- Closes the service end of a robot joint; three on each robot, 4,500 a year.
- Datum: the joint's centre, z along its axis toward the cap, x toward the side port.
- The housing is a 116 mm cylinder cut by a slanted plane. The rim crosses the axis at z = 38 and rises toward +x at 22°.
- Four M3 fixing points lie on a 96 mm circle. Those at 50° and 310° have their seats at z = 60.1, those at 130° and 230° at z = 50.1.
- A foam gasket lies on the rim, flush with the cylinder. It must be squeezed to 2 mm and be guarded from fingers and splashes.
- Wires inside rise to z = 60 near the port side.
- Overall height: up to z = 75.
- Trainees touch and bump it; no sharp edges. IP54. It comes off for service with one hand tool.

A thin, rounded shell at 4,500 a year suits injection moulding, and PC-ABS stands knocks. The wall is 2.2 mm. It tapers 3° and leans 2° away from the deep side, so at least 1° of draft remains all round.

Four bosses stand directly on the fixing points. When they touch, the gasket is at 2 mm, whatever the force on the screws. Each boss has a 2 mm floor and is tied to the side wall. The screws sit in 6.6 mm pockets that run out through the cap's edge as notches, which the mould forms along the same draw.

Round the rim a bead stands 1.5 mm proud of the barrel and reaches down to 0.5 mm from the housing. A rebate inside it surrounds the foam, so only 0.5 mm of the gasket shows. The bead's two lower edges have a 0.4 mm radius: left sharp, the outer would narrow to 68° on the deep side and the inner on the port side. The lip between them is 0.9 mm thick, so a larger radius would leave no flat. The crown is slightly domed, tilts 6° toward the deep side and meets the wall in an 11 mm radius.

The program still draws the outer rims of the four pockets and notches sharp, which misses the need for no sharp edges. They must get a 0.5 mm radius in the mould, and its drawing must name it: there they are inside corners, which a 1 mm ball cutter leaves round.

CAD program (CadQuery, mm):

```python
"""Large cap."""

import math
import cadquery as cq

CLEAR = {2: 2.4, 3: 3.4, 4: 4.5, 6: 6.6, 8: 8.5}  # clearance holes
BOARD_POST = 10
PLATE_POST = 15
BOARD_T = 1.6
PLATE_T = 1.5
CAP_WALL, CAP_FLOOR, BEAD, BEAD_H, POCKET_D = 2.2, 2, 1.5, 3.2, 6.6
CAP_GAP, REBATE = 0.5, 0.6  # the bead stands off the rim; the rebate under it reaches this far past the barrel
LIP_ROUND = 0.4  # radius of the bead's two lower edges; the lip between them is 0.9 thick
GASKET_FITTED = 2


class Large:
    """Base, shoulder and elbow. Origin in the middle of the T, z toward the cap, x toward the port."""

    r = 58  # barrel radius
    mouth_z, slant = 38, 22  # the slanted rim under the cap
    cap_top, cap_dome, cap_edge, cap_r = 66.5, 700, 11, 57.8
    cap_tip, cap_taper, cap_lean = 6, 3, 2  # the crown falls toward the deep side and the wall leans away from it
    notch = 12  # the screws' pockets run out through the cap's edge
    # inside of the housing
    carrier_z, carrier_t = 17, 5
    posts, post_r, cap_posts, cap_post = (50, 130, 230, 310), 48, (50, 310), 10
    # heights that follow from the sizes above
    deck_z = carrier_z + carrier_t
    board_z = deck_z + BOARD_POST
    board_top = board_z + BOARD_T
    plate_z = board_top + PLATE_POST


def tan(angle):
    return math.tan(math.radians(angle))


def mouth(j, lift=0):
    """The plane of the slanted rim, lifted along its normal."""
    s, c = math.sin(math.radians(j.slant)), math.cos(math.radians(j.slant))
    return cq.Plane(origin=(-lift * s, 0, j.mouth_z + lift * c), xDir=(c, 0, s), normal=(-s, 0, c))


def above_mouth(j, lift):
    """Everything above the slanted rim's lifted plane."""
    return cq.Workplane(mouth(j, lift)).rect(4 * j.r, 4 * j.r).extrude(4 * j.r)


def cap_cone(j, inset):
    """The cap's drafted wall, run out above and below."""
    lean = 40 * tan(j.cap_taper)
    cone = cq.Solid.makeCone(j.cap_r - inset + lean, j.cap_r - inset - lean, 80, pnt=cq.Vector(0, 0, -40))
    place = cq.Location((j.r * tan(j.slant) * tan(j.cap_taper), 0, j.mouth_z), (0, 1, 0), j.cap_lean)
    return cq.Workplane(obj=cone.moved(place))


def cap_dome(j, inset):
    reach = 1.5 * j.r
    brim = (reach, -inset - reach**2 / (2 * j.cap_dome))
    crown = (
        cq.Workplane("XZ", origin=(0, 0, j.cap_top))
        .transformed(rotate=(0, 0, j.cap_tip))
        .moveTo(0, -inset)
        .bezier([(reach / 2, -inset), brim], includeCurrent=True)
        .lineTo(reach, j.r)
        .lineTo(0, j.r)
        .close()
        .revolve(360, (0, 0, 0), (0, 1, 0))
    )
    return cap_cone(j, inset).cut(crown).faces("%CONE").edges("%BSPLINE").fillet(j.cap_edge - inset)


def cap_seats(j):
    """Where the cap's bosses stand: on a post, or on the cover plate itself."""
    seats = []
    for a in j.posts:
        c, s = math.cos(math.radians(a)), math.sin(math.radians(a))
        z = j.plate_z + PLATE_T + j.cap_post * (a in j.cap_posts)
        seats.append(cq.Plane(origin=(j.post_r * c, j.post_r * s, z), xDir=(c, s, 0), normal=(0, 0, 1)))
    return seats


def drafted_slot(seat, lift, run, width):
    """A slot from the seat's axis outward, widening upward by 2 degrees a side."""
    height = 15
    spread = 2 * height * tan(2)
    return (
        cq.Workplane(seat)
        .workplane(offset=lift)
        .center(run / 2, 0)
        .slot2D(run + width, width)
        .workplane(offset=height)
        .slot2D(run + width + spread, width + spread)
        .loft(ruled=True)
    )


def cap_skin(j):
    skin = (
        cq.Workplane("XY")
        .circle(j.r + BEAD)  # bead round the rim
        .extrude(2 * j.r)
        .cut(above_mouth(j, CAP_GAP + BEAD_H))
        .faces(">Z")
        .edges()
        .fillet(0.6)
        .union(cap_dome(j, 0))
        .intersect(above_mouth(j, CAP_GAP))
    )
    for seat in cap_seats(j):
        skin = skin.cut(cq.Workplane(seat).circle(CLEAR[3] / 2).extrude(2 * CAP_FLOOR, both=True))
        # the outer rim's 0.5 radius is left out; the mould's drawing must name it
        skin = skin.cut(drafted_slot(seat, CAP_FLOOR, j.notch, POCKET_D))
    return skin


def cap_room(j):
    room = (
        cq.Workplane("XY")
        .circle(j.r + REBATE)  # rebate for the gasket
        .extrude(2 * j.r)
        .cut(above_mouth(j, GASKET_FITTED))
        .union(cap_dome(j, CAP_WALL))
    )
    for seat in cap_seats(j):  # each boss is tied to the wall
        room = room.cut(drafted_slot(seat, 0, 10, POCKET_D + 2.8))
    return room


def cap(j):
    shell = cap_skin(j).cut(cap_room(j))
    lip = shell.faces(cq.selectors.DirectionMinMaxSelector(mouth(j).zDir, False))  # the bead's lower face
    return lip.edges().fillet(LIP_ROUND)


result = cap(Large)
```
